Background: an upright screw raises and lowers a nut that sets the gap between two rollers. Heights are from the top of its foot bearing.

Requirements:
- foot bearing, bore 8, inner ring 11.5 outside, from −6 to 0;
- plastic nut, M10 × 1.5, 47 high, centred at 37 and moving 3.1 up and down;
- coupling hub at 65 to 72, bore 6, clamped by an M3 set screw;
- the rollers always push the nut down, with 400 N in normal duty and 600 N at most;
- the setting must hold with the motor off;
- it should turn freely and last without rust beside a steamy room;
- 1,500 a year.

With the load always downward, a plain shoulder on the bearing carries it and no lock nut is needed. The foot is turned to 8.01 for a light press, and a 10 mm collar above it rests on the inner ring.

Over the collar is a relief 7.7 across and 5 long, below the thread's core, so the threading tool runs out freely. It is also the weakest section in the load path: 600 N on 46.6 mm² is 13 MPa. The thread runs from 7 to 64. On a square upper end, where the nut is screwed on, the sharp first turn can cut the plastic, so that end has a chamfer of 1 mm at 45°. It goes down to 8 across, just below the thread's core of 8.16. The full thread ends at 63, while the nut reaches from 10.4 to 63.6. So the nut is fully engaged at the bottom of its travel, and at the top it stands 0.6 past the full thread, less than half a turn.

The lead of 1.5 climbs at 3°, well below the friction angle of plastic on steel, so the setting holds by itself. The 6 mm stub has a flat for the set screw. Stainless 303 cuts a clean thread and doesn't rust.

CAD program (build123d, mm):

```python
"""Thickness screw, upright on the z axis. The top of its foot bearing lies at z = 113."""

import math
from collections import namedtuple
from build123d import *

def tan(degrees):
    return math.tan(math.radians(degrees))


def polar(centre, distance, degrees):
    return centre[0] + distance * math.cos(math.radians(degrees)), centre[1] + distance * math.sin(math.radians(degrees))


LEFT, RIGHT = -1, 1
BAY = 133  # half the width between the inner walls
RACK_MODULE, PINION_TEETH, PINION_X, PINION_FACE, PINION_HUB = 1.5, 18, 59, 26, (20, 7)
TRACK_ROLLER_LENGTH = 28
PLATE = 2.5
WALL_OUT = BAY + PLATE
TIE_D, TIE_SPIGOT, YOKE_D, YOKE_SPIGOT, YOKE_BORE = 12, 8, 25, 14, 15.5  # the bore clears the thickness screw until the bar stops on the walls
CLEAR = {3: 3.4, 4: 4.5, 5: 5.5, 6: 6.6}
SUNK_D = {3: 7, 4: 9}  # countersinks for ISO 10642
ROLLER_HALF = 100
GEAR_FACE = 8
SHAFT_D = 10
COLLAR_D = 12
CROSS_PIN_D = 4
CROSS_PIN_IN = 3.2
BEARING, SMALL_BEARING = (10, 22, 6, 13.8), (8, 19, 6, 11.5)  # 6900 and 698: bore, outside, width, inner ring
HOUSING_D, HOUSING_NOSE, FLANGE_D, FLANGE, SPIGOT, HOUSING_PCD = 28, -20, 46, 5, 6, 38
SEAT, SPACER, SPACER_D, GEAR_PLANE, STUB_PLANE, RING_GROOVE = -18, 12.5, 13.5, 19, 12, (23, 1.1)  # pulleys and crank sit at STUB_PLANE
ROLLER_END, DRIVE_NOSE, SUPPORT_NOSE = ROLLER_HALF - WALL_OUT, 7.5, 5.5
CENTRE_D, CENTRE_LAND, CENTRE_COLLAR, CENTRE_TAIL = 8, 1.5, (14, 2), 6
PLUNGER_D, PLUNGER_BACK, PLUNGER_SET, PLUNGER_PUSH, SUPPORT_FLOOR, SUPPORT_END = 16, -13, 1.5, 13.5, 13, 15  # a roller holds it PLUNGER_SET off its stop
SPRING_D = 13
SEAL_CORD, SEAL_GROOVE, SEAL_SQUEEZE, SEAL_AT = 1.5, 2, 0.25, -17  # O-rings that wipe plungers and push rods
LEAD_IN = (2, 20)
ARM = 8
ARM_GAP = 0.5
PIVOT_D = 14
PIVOT_END_PLAY = 0.7
ARM_PLANE = ARM_GAP + FLANGE
PIVOT_SHOULDER = ARM_PLANE + ARM + PIVOT_END_PLAY / 2
POST_FOOT_D, IDLER_LIP = 20, (19, 1)
POST_RELIEF = 2.5  # a counterbore in the post's foot clears the countersunk screw's head and run-out, so that it clamps the wall
IDLER_SEAT = GEAR_PLANE + IDLER_LIP[1]
POST_LENGTH = IDLER_SEAT + BEARING[2] - 0.3
CAP_D, CAP_HEIGHT, CAP_PCD = 40, 8.5, 30
JOINT_HEAD_D = 18
JOINT_HEAD = (105.5, 115)
SCREW_D = 10
SCREW_Z = (113, 207)
COUPLING_HUB = 7
COUPLING_Z = 178
STUB_D = 6
STUB_FLAT = 2.5
ROD_X = 116
ROD_D = 10
ROD_Y = (74, 245)
CROSSHEAD_Y = 237
THROW = 10
CRANK_D = 36
CRANK_FACE = 10
CUTTER_MOTOR_X = 43
CRANK_PIN_D = 10
CRANK_PIN_FOOT_D = 16
CRANK_PIN_BORE = 5.1
EYE_LENGTH = 15
PIN_PLAY = 0.5
LINK_D = 20
STAND_X = (106, 109.5)
BLADE_PINS = {88: 5, 100: 4}
ADD = Mode.ADD
CUT = Mode.SUBTRACT
BASED = (Align.CENTER, Align.CENTER, Align.MIN)
Hole = namedtuple("Hole", "at along d depth kind")  # kind: "tap", "ream", "drill", "sunk" or "seat" (a step in a hole); at is the mouth


def level(z):
    return Plane.XY.offset(z)


def outline(points, radius=0):
    """A closed outline. A point (u, v, r) has a corner radius of its own."""
    area = sum(a[0] * b[1] - a[1] * b[0] for a, b in zip(points, [*points[1:], points[0]]))
    points = points if area > 0 else points[::-1]
    with BuildSketch() as sketch:
        Polygon(*[p[:2] for p in points], align=None)
        for p in points:
            if r := p[2] if len(p) > 2 else radius:
                fillet(sketch.vertices().sort_by_distance((p[0], p[1], 0))[0], r)
    return sketch.sketch.face()


def oblong(u0, u1, v0, v1, radius=0):
    return outline([(u0, v0), (u1, v0), (u1, v1), (u0, v1)], radius)


def prism(plane, shape, depth, mode=ADD):
    return extrude(plane * shape, depth, dir=plane.z_dir, mode=mode)


def pegs(plane, spots, d, depth, mode=ADD, draft=0):
    """Round bosses or holes, from the plane along its normal; d is at the far end."""
    with Locations(plane), Locations(*spots):
        if draft:
            Cone(d / 2 + depth * tan(draft), d / 2, depth, align=BASED, mode=mode)
        else:
            Cylinder(d / 2, depth, align=BASED, mode=mode)


def machine(holes):
    for hole in holes:
        mouth = Plane(hole.at, z_dir=hole.along)
        pegs(mouth, [(0, 0)], hole.d, hole.depth, CUT)
        if hole.kind == "sunk":
            point(mouth, SUNK_D[int(hole.d)], 90)


def point(plane, d, angle):
    """The cone that a drill's point leaves."""
    with Locations(plane):
        Cone(d / 2, 0, d / 2 / tan(angle / 2), align=BASED, mode=CUT)


def spin(profile, mode=ADD):
    """Revolves a half section of (radius, z) points about z."""
    revolve(Plane.XZ * outline(profile), Axis.Z, mode=mode)


def key_flat(d, flat, start):
    prism(level(start), oblong(flat, d, -d, d), 3 * d, CUT)


def pair(centre, pcd, degrees=0):
    return [polar(centre, pcd / 2, degrees + turn) for turn in (0, 180)]


EYE_FACE = LINK_D / 2


def stepped(steps, start, edge=0.4):
    """Half section of a solid shaft from (diameter, end) steps along z, with both ends chamfered."""
    points, z = [], start
    for d, end in steps:
        points += [(d / 2, z), (d / 2, end)]
        z = end
    (r0, _), (r1, _) = points[0], points[-1]
    return [(0, start), (r0 - edge, start), (r0, start + edge), *points[1:-1], (r1, z - edge), (r1 - edge, z), (0, z)]


def led_in(d, start, end):
    """Half section of a rod that is pushed through an O-ring: each end has a cone, as ISO 3601-2 asks."""
    length, angle = LEAD_IN
    r, tip = d / 2, d / 2 - length * tan(angle)
    return [(0, start), (tip, start), (r, start + length), (r, end - length), (tip, end), (0, end)]


def bushed(steps, start, bore, edge=0.3):
    """The half section that stepped gives, with a through bore whose mouths are chamfered too."""
    outer, r = stepped(steps, start, edge)[1:-1], bore / 2
    return [*outer, (r + edge, outer[-1][1]), (r, outer[-1][1] - edge), (r, start + edge), (r + edge, start)]


def end_tap(z, way, d, depth=None):
    return Hole((0, 0, z), (0, 0, way), d, depth or 3 * d, "tap")


def cross_hole(z, over, d, kind="ream"):
    return Hole((over / 2, 0, z), (-1, 0, 0), d, over, kind)


ROD_HOLES = BLADE_PINS | {CROSSHEAD_Y: 6}
FIT = 0.04  # comes off a shaft that slides in a reamed hole
SEAT_R, CAP_SEAT_R = ((bearing[1] - 0.01) / 2 for bearing in (BEARING, SMALL_BEARING))  # M7 seats
SHAFT_END, HOUSING_END = GEAR_PLANE + GEAR_FACE - 0.5, FLANGE + SPIGOT
RING_AT = SEAT + 2 * BEARING[2] + SPACER
FLANGE_TAPS = [Hole((*p, FLANGE), (0, 0, -1), 4, FLANGE, "tap") for p in pair((0, 0), HOUSING_PCD)]
HOUSING_SKIN = [(HOUSING_D / 2 - 0.5, HOUSING_NOSE), (HOUSING_D / 2, HOUSING_NOSE + 0.5), (HOUSING_D / 2, 0), (FLANGE_D / 2, 0), (FLANGE_D / 2, FLANGE),
                (HOUSING_D / 2, FLANGE), (HOUSING_D / 2, HOUSING_END - 0.5), (HOUSING_D / 2 - 0.5, HOUSING_END)]
CLIP_AT, CLIP_GROOVE = SUPPORT_END + PLUNGER_SET, (5, 0.75)  # groove for DIN 6799
PLUNGER_FRONT, PLUNGER_END, CENTRE_NECK = ROLLER_END + CENTRE_COLLAR[1], SUPPORT_FLOOR - PLUNGER_PUSH, ROLLER_END - SUPPORT_NOSE + 0.8 + CENTRE_LAND
SEAL_R = PLUNGER_D / 2 + SEAL_CORD - SEAL_SQUEEZE
PULLEY_PLANE, PULLEY_LENGTH = STUB_PLANE, 13
CRANK_X, CONROD_X = CUTTER_MOTOR_X - STUB_PLANE - CRANK_FACE, EYE_FACE + PIN_PLAY
CRANK_PIN_FOOT, CRANK_PIN_LENGTH = CRANK_X - CONROD_X - GEAR_FACE - PIN_PLAY, CRANK_X - EYE_FACE + EYE_LENGTH + PIN_PLAY
TIE_END, PIVOT_ENDS = WALL_OUT - 0.3, (-WALL_OUT - POST_LENGTH, WALL_OUT + IDLER_SEAT - 0.3)
PINION_SHAFT_END = WALL_OUT + PULLEY_PLANE + PULLEY_LENGTH - 0.5
PINION_PINS = [side * (PINION_X - PINION_FACE / 2 - PINION_HUB[1] / 2) for side in (LEFT, RIGHT)]
YOKE_HALF = WALL_OUT + ARM_PLANE
YOKE_END = YOKE_HALF + ARM - 0.3
SCREW_FOOT, SCREW_THREAD, SCREW_TOP = SCREW_Z[0] - SMALL_BEARING[2], (120, COUPLING_Z - 1), COUPLING_Z + COUPLING_HUB
SCREW_RELIEF, PIN_RELIEF, CENTRE_HOLE = 7.7, (3.8, 1.6), 2.5
SCREW_JOURNAL = SMALL_BEARING[0] + 0.01  # m5
SCREW_CHAMFER = 1  # at 45 degrees, to below the thread's core, where the nut is screwed on
STAND_PIN_TIP, STAND_PIN_END = STAND_X[0] - 2 - WALL_OUT, 7
TURNED = {
    "drive housing": ([*HOUSING_SKIN, (SEAT_R + 0.5, HOUSING_END), (SEAT_R, HOUSING_END - 0.5), (SEAT_R, RING_AT + RING_GROOVE[1]),
                       (RING_GROOVE[0] / 2, RING_AT + RING_GROOVE[1]),
                       (RING_GROOVE[0] / 2, RING_AT), (SEAT_R, RING_AT), (SEAT_R, SEAT), (8, SEAT), (8, HOUSING_NOSE)], FLANGE_TAPS),
    "support housing": ([*HOUSING_SKIN, (10, HOUSING_END), (10, SUPPORT_END), (CLEAR[6] / 2, SUPPORT_END), (CLEAR[6] / 2, SUPPORT_FLOOR),
                         (PLUNGER_D / 2, SUPPORT_FLOOR), (PLUNGER_D / 2, SEAL_AT + SEAL_GROOVE / 2), (SEAL_R, SEAL_AT + SEAL_GROOVE / 2),
                         (SEAL_R, SEAL_AT - SEAL_GROOVE / 2), (PLUNGER_D / 2, SEAL_AT - SEAL_GROOVE / 2),
                         (PLUNGER_D / 2, HOUSING_NOSE + 0.5), (PLUNGER_D / 2 + 0.5, HOUSING_NOSE)], FLANGE_TAPS),
    "roller shaft": (stepped([(SHAFT_D - FIT, ROLLER_END), (COLLAR_D, SEAT), (SHAFT_D, SHAFT_END)], ROLLER_END - DRIVE_NOSE, 0.6),
                     [end_tap(SHAFT_END, -1, 4), cross_hole(ROLLER_END - CROSS_PIN_IN, SHAFT_D, CROSS_PIN_D)]),
    "agitator shaft": (stepped([(JOINT_HEAD_D, JOINT_HEAD[1] - WALL_OUT), (COLLAR_D, SEAT), (SHAFT_D, SHAFT_END)], JOINT_HEAD[0] - WALL_OUT, 0.6),
                       [end_tap(SHAFT_END, -1, 4)]),
    "plunger": ([*stepped([(PLUNGER_D - 0.1, PLUNGER_END)], PLUNGER_FRONT)[1:-1], (SPRING_D / 2 + 0.25, PLUNGER_END), (SPRING_D / 2 + 0.25, PLUNGER_BACK),
                 (CENTRE_D / 2, PLUNGER_BACK), (CENTRE_D / 2, PLUNGER_FRONT + 0.3), (CENTRE_D / 2 + 0.3, PLUNGER_FRONT)], []),
    "centre pin": (stepped([(SHAFT_D - FIT, CENTRE_NECK), (CENTRE_D, ROLLER_END), (CENTRE_COLLAR[0], PLUNGER_FRONT), (CENTRE_D - 2 * FIT, PLUNGER_BACK),
                            (CENTRE_TAIL, CLIP_AT), (CLIP_GROOVE[0], CLIP_AT + CLIP_GROOVE[1]), (CENTRE_TAIL, CLIP_AT + 2.5)],
                           ROLLER_END - SUPPORT_NOSE, 0.8), []),
    "spacer": (bushed([(SPACER_D, SPACER)], 0, SHAFT_D + 0.1), []),
    "idler post": (stepped([(POST_FOOT_D, GEAR_PLANE - 0.5), (SPACER_D, IDLER_SEAT), (SHAFT_D, POST_LENGTH)], 0),
                   [end_tap(0, 1, 4, 12.2), Hole((0, 0, 0), (0, 0, 1), CLEAR[4], POST_RELIEF, "drill"), end_tap(POST_LENGTH, -1, 4, 11.5)]),
    "crank pin": (bushed([(CRANK_PIN_FOOT_D, CRANK_PIN_FOOT), (CRANK_PIN_D - 0.1, CRANK_PIN_LENGTH)], 0, CRANK_PIN_BORE), []),
    "pivot post": (bushed([(PIVOT_D - FIT, PIVOT_SHOULDER), (PIVOT_D + 4, GEAR_PLANE - 0.5), (SPACER_D, IDLER_SEAT)], 0, SHAFT_D + 0.1), []),
    "pivot shaft": (stepped([(SHAFT_D, -BAY), (TIE_D, BAY), (SHAFT_D, PIVOT_ENDS[1])], PIVOT_ENDS[0], 0.6),
                    [end_tap(PIVOT_ENDS[0], 1, 4), end_tap(PIVOT_ENDS[1], -1, 4)]),
    "bearing cap": ([(CAP_D / 2, 0), (CAP_D / 2, CAP_HEIGHT - 0.5), (CAP_D / 2 - 0.5, CAP_HEIGHT), (7.5, CAP_HEIGHT), (7.5, SMALL_BEARING[2] + 0.1),
                     (CAP_SEAT_R, SMALL_BEARING[2] + 0.1), (CAP_SEAT_R, 0.5), (CAP_SEAT_R + 0.5, 0)],
                    [Hole((*p, CAP_HEIGHT), (0, 0, -1), CLEAR[4], CAP_HEIGHT, "drill") for p in pair((0, 0), CAP_PCD)]),
    "cross tie": (stepped([(TIE_SPIGOT, -BAY), (TIE_D, BAY), (TIE_SPIGOT, TIE_END)], -TIE_END), [end_tap(-TIE_END, 1, 5), end_tap(TIE_END, -1, 5)]),
    "yoke bar": (stepped([(YOKE_SPIGOT - FIT, -YOKE_HALF), (YOKE_D, YOKE_HALF), (YOKE_SPIGOT - FIT, YOKE_END)], -YOKE_END, 0.3),
                 [end_tap(-YOKE_END, 1, 6, 19), end_tap(YOKE_END, -1, 6, 19), cross_hole(0, YOKE_D, YOKE_BORE, "drill")]),
    "pinion shaft": (stepped([(SMALL_BEARING[0], -WALL_OUT), (SHAFT_D - FIT, WALL_OUT), (SMALL_BEARING[0], PINION_SHAFT_END)],
                             -WALL_OUT - SMALL_BEARING[2] - 1),
                     [end_tap(PINION_SHAFT_END, -1, 4), *[cross_hole(z, SHAFT_D, 3, "drill") for z in (*PINION_PINS, 0)]]),
    "pinion": (bushed([(RACK_MODULE * (PINION_TEETH + 2), PINION_FACE), (PINION_HUB[0], PINION_FACE + PINION_HUB[1])], 0, SHAFT_D),
               [cross_hole(PINION_FACE + PINION_HUB[1] / 2, PINION_HUB[0], 3, "drill")]),
    "track roller": (bushed([(RACK_MODULE * PINION_TEETH, TRACK_ROLLER_LENGTH / 2)], -TRACK_ROLLER_LENGTH / 2, SHAFT_D, 0.8),
                     [cross_hole(0, RACK_MODULE * PINION_TEETH, 3, "drill")]),
    "thickness screw": (stepped([(SCREW_JOURNAL, SCREW_Z[0]), (SCREW_D, SCREW_Z[0] + 2), (SCREW_RELIEF, SCREW_THREAD[0]), (SCREW_D, SCREW_THREAD[1]),
                                 (STUB_D - FIT / 2, SCREW_TOP)], SCREW_FOOT), []),
    "push rod": (led_in(ROD_D - 0.1, *ROD_Y),
                 [end_tap(ROD_Y[0], 1, 4, 9.5), *[cross_hole(y, ROD_D, d) for y, d in ROD_HOLES.items()]]),
    "cross head": (stepped([(6.03, -ROD_X + ROD_D / 2), (ROD_D, ROD_X - ROD_D / 2), (6.03, ROD_X + ROD_D / 2)], -ROD_X - ROD_D / 2), []),
    "crank": (bushed([(CRANK_D, CRANK_FACE)], 0, SHAFT_D),
              [Hole((-THROW, 0, CRANK_FACE), (0, 0, -1), 5, CRANK_FACE, "tap"),
               Hole((CRANK_D / 2, 0, CRANK_FACE - 4), (-1, 0, 0), 4, CRANK_D / 2 - 3.5, "tap")]),
    "stand pin": (stepped([(5, STAND_X[1] + 0.3 - WALL_OUT), (6, -PLATE - 4), (10, -PLATE), (PIN_RELIEF[0], PIN_RELIEF[1] - PLATE), (5, STAND_PIN_END)],
                          STAND_PIN_TIP, 0.6), []),
}


def turned(name):
    profile, holes = TURNED[name]
    with BuildPart() as part:
        spin(profile)
        machine(holes)
    return part.part


with BuildPart() as part:
    add(turned("thickness screw"))
    r, top = SCREW_D / 2, SCREW_THREAD[1]
    spin([(r - SCREW_CHAMFER, top), (r + 1, top), (r + 1, top - SCREW_CHAMFER - 1)], CUT)
    point(level(SCREW_FOOT), CENTRE_HOLE, 60)
    key_flat(STUB_D, STUB_FLAT, COUPLING_Z)

result = part.part
```
